A 22 mm hose conduit runs through the bent middle of a robot wrist, past open bevel gear teeth that would chafe it. Design the guide that keeps it off them.

Two axes cross at 60°. Along each, starting 21 mm from the crossing, there is a 45 mm bore through a turning gear. The gears rotate around your part, which doesn't turn with either. Next to it sits a second guide whose own crossing is 86 mm further along, so yours must end within 43 mm of its crossing.

The conduit slides and twists a little with each stroke, and should find no edge in the bend. Grease from the gears gets on the outside. Forces are only those of the conduit pressing sideways. The yearly number is 300.

A thin tube with a 60° bend between short straight legs is awkward to mould, because the core can't be drawn straight out. For 300 a year I print it in PA12 powder, which needs no tool, tolerates grease and slides well against steel.

The outside is 44.6 mm, so it has 0.2 mm of play all round in the 45 mm bores. A 1.4 mm wall leaves 41.8 mm inside for the 22 mm conduit, which can shift as the wrist moves.

The bend starts 22 mm from the crossing on each side, a radius of 38 mm on the centre line, so the conduit meets a curve and no corner. Beyond it the legs run straight to 42.5 mm, and these 20 mm lie in the gear bores and carry the part. That length leaves 1 mm between neighbouring guides. The bend itself stops the liner from turning with either gear.

The part in CadQuery (millimetres):

```python
"""Hose liner."""

import math
import cadquery as cq

OBLIQUE, WRIST_LINK = 60, 86  # angle between neighbouring wrist axes; distance between their crossings
WRIST_BORE = 45

# liner
d = WRIST_BORE - 0.4
wall = 1.4
leg = WRIST_LINK / 2 - 0.5
tangent = 22


def make_hose_liner():
    """A round tube up z, bent toward +x at the origin, with legs of equal length."""
    way_x, way_z = math.sin(math.radians(OBLIQUE)), math.cos(math.radians(OBLIQUE))
    path = (
        cq.Workplane("XZ")
        .moveTo(0, -leg)
        .lineTo(0, -tangent)
        .tangentArcPoint((way_x * tangent, way_z * tangent), relative=False)
        .lineTo(way_x * leg, way_z * leg)
    )
    return (
        cq.Workplane("XY", origin=(0, 0, -leg))
        .circle(d / 2)
        .circle(d / 2 - wall)
        .sweep(path)
    )


result = make_hose_liner()
```
